Design the rod of a swing clamp: it slides 26 mm, turns 90 degrees and carries an arm. Zero is the level at which the piston stops on the cover, rod down.

- Piston: M22 × 1 thread, shoulder at 5.5 mm, 16 mm bore above. It needs a firm hold on the rod while it is screwed on.
- Below: a 24.1 mm recess in the cover, with a circlip 3.5 mm under zero.
- Inside: a fixed 11 mm cam post, up to 29.5 mm. It drives three 5 mm balls, 120 degrees apart, centres on a 6 mm radius at 1 mm height. They are put in from below and must stay put.
- Head: a 16 mm bush and rubber seals.
- Arm: 1:10 socket, 12.97 mm at its mouth at 60.5 mm, 12 mm deep, drawn on by an M8 screw that reaches down to 59.3 mm.

The arm loads it with 739 N, 52 mm off the axis. Coolant mist reaches the outside. 6,000 a year are needed.

The offset load bends the rod with 739 × 52 = 38 N·m. The weakest place is the root of the taper, 13.1 mm outside and 8 mm inside: 189 mm³ and about 203 MPa. Quenched and tempered 42CrMo4 takes that. The rod is turned, then ground and hard-chromed for the seals.

A 12 mm bore gives the post 0.5 mm all round and leaves a 2 mm wall. The 22 mm head has room for three spherical seats that hold each ball to half its depth. They lean 35 degrees toward the bore's mouth, so cutter and balls can both come in from there.

The head's top, at 5.5 mm, takes the piston's clamping push directly, not through the thread. An 18 mm hexagon under the head holds the rod for assembly, and ends 0.3 mm above the circlip.

The taper is 11.2 mm long and stops 0.8 mm short of the socket's end. The shoulder is 0.8 mm below the arm, so only the taper bears.

CAD program (build123d, mm):

```python
"""Rod."""

import math
from build123d import *

ROD = 16
STROKE = 26
EDGE, LEAD_IN = 0.3, 0.5  # edge breaks and chamfers
DRILL_POINT = 140
HEAD = 18  # of the cylinder's body, from the roof over the piston to the top face
BORE_LEAD = 1.2  # length of the seals' lead-in
THREAD_LEAD = 0.6  # of the fine threads; these are short, yet bear over 20 times the piston's force
PISTON_H = 11.5
PISTON_THREAD, PISTON_SEAT = 22, 5.5  # it screws down onto the rod's head, which takes the clamping force
ROD_D = ROD - 0.06  # f7 with its chrome
ROD_END = -3.2
NOSE_AF, NOSE_H = 18, 2.5  # a hexagon that holds the rod while the piston is screwed on
CAM_BORE, CAM_BORE_TOP = 12, 31
TAPER_D, TAPER_L, TAPER = 13, 11.2, 1 / 10
DRAW_GAP = 0.8  # over the rod's end and over its shoulder, so that the arm sits on the taper alone
M8 = 8
M8_DRILL = 6.8
ROD_TAP_DEPTH, ROD_DRILL_DEPTH = 15, 19
BALLS, BALL_D, FOLLOWER_Z = 3, 5, 1
BALL_ANGLES = [360 * k / BALLS for k in range(BALLS)]
SEAT_LEAN = 35  # the seats open toward the bore's mouth, from which they are cut and filled
TRACK_R = CAM_BORE / 2
ARM_GAP = 5
ARM_Z = PISTON_H + STROKE + HEAD + ARM_GAP  # the arm's underside above the cover's floor
ROD_TOP = ARM_Z + TAPER_L
ON_FLOOR = (Align.CENTER, Align.CENTER, Align.MIN)


def point_length(d):
    return d / 2 / math.tan(math.radians(DRILL_POINT / 2))


def turned(outline, mode=Mode.ADD):
    """Revolves an outline of (radius, z) about Z."""
    with BuildSketch(Plane.XZ) as section:
        Polygon(*outline, align=None)
    revolve(section.sketch, Axis.Z, mode=mode)


def drilled(face, d, depth):
    """A blind hole with the drill's point, into a plane whose normal points out of the work."""
    with BuildSketch(Plane(face.origin, x_dir=face.x_dir, z_dir=face.y_dir)) as section:
        Polygon((0, 0), (d / 2, 0), (d / 2, depth), (0, depth + point_length(d)), align=None)
    revolve(section.sketch, Axis(face.origin, face.z_dir), mode=Mode.SUBTRACT)


def bored(face, d, depth):
    """A plain hole or thread into such a plane."""
    with BuildSketch(face) as section:
        Circle(d / 2)
    extrude(section.sketch, -depth, mode=Mode.SUBTRACT)


def rim(part, d, z):
    """The circular edge of that diameter at that height."""
    return [e for e in part.edges().filter_by(GeomType.CIRCLE) if abs(e.radius - d / 2) < 1e-3 and abs(e.arc_center.Z - z) < 1e-3]


def ball_seat(angle):
    """The centre of a ball in the rod, with Z along the way by which it comes in."""
    way = Vector(-1, 0, 0).rotate(Axis.Y, -SEAT_LEAN)
    return Plane(Vector(TRACK_R, 0, FOLLOWER_Z).rotate(Axis.Z, angle), x_dir=Vector(0, 1, 0).rotate(Axis.Z, angle), z_dir=way.rotate(Axis.Z, angle))


head, shoulder, tip_d = ROD_END + NOSE_H, ARM_Z - DRAW_GAP, TAPER_D - TAPER * TAPER_L
top = Plane.XY.offset(ROD_TOP)
with BuildPart(mode=Mode.PRIVATE) as seat:
    Sphere(BALL_D / 2, arc_size2=0, align=None)
    Cylinder(BALL_D / 2, TRACK_R, align=ON_FLOOR)
with BuildPart() as rod:
    turned([(0, head), (PISTON_THREAD / 2, head), (PISTON_THREAD / 2, PISTON_SEAT), (ROD_D / 2, PISTON_SEAT),
            (ROD_D / 2, shoulder - BORE_LEAD), (ROD_D / 2 - LEAD_IN, shoulder), ((TAPER_D + TAPER * DRAW_GAP) / 2, shoulder),
            (tip_d / 2, ROD_TOP), (0, ROD_TOP)])
    chamfer(rim(rod, PISTON_THREAD, head) + rim(rod, PISTON_THREAD, PISTON_SEAT), THREAD_LEAD)
    chamfer(rim(rod, tip_d, ROD_TOP), EDGE)
    with BuildSketch(Plane.XY.offset(ROD_END)):
        RegularPolygon(NOSE_AF / 2, 6, major_radius=False)
    extrude(amount=NOSE_H)
    drilled(Plane((0, 0, ROD_END), x_dir=(1, 0, 0), z_dir=(0, 0, -1)), CAM_BORE, CAM_BORE_TOP - ROD_END)
    chamfer(rim(rod, CAM_BORE, ROD_END), LEAD_IN)
    with Locations(*map(ball_seat, BALL_ANGLES)):
        add(seat.part, mode=Mode.SUBTRACT)
    drilled(top, M8_DRILL, ROD_DRILL_DEPTH)
    bored(top, M8, ROD_TAP_DEPTH)

result = rod.part
```
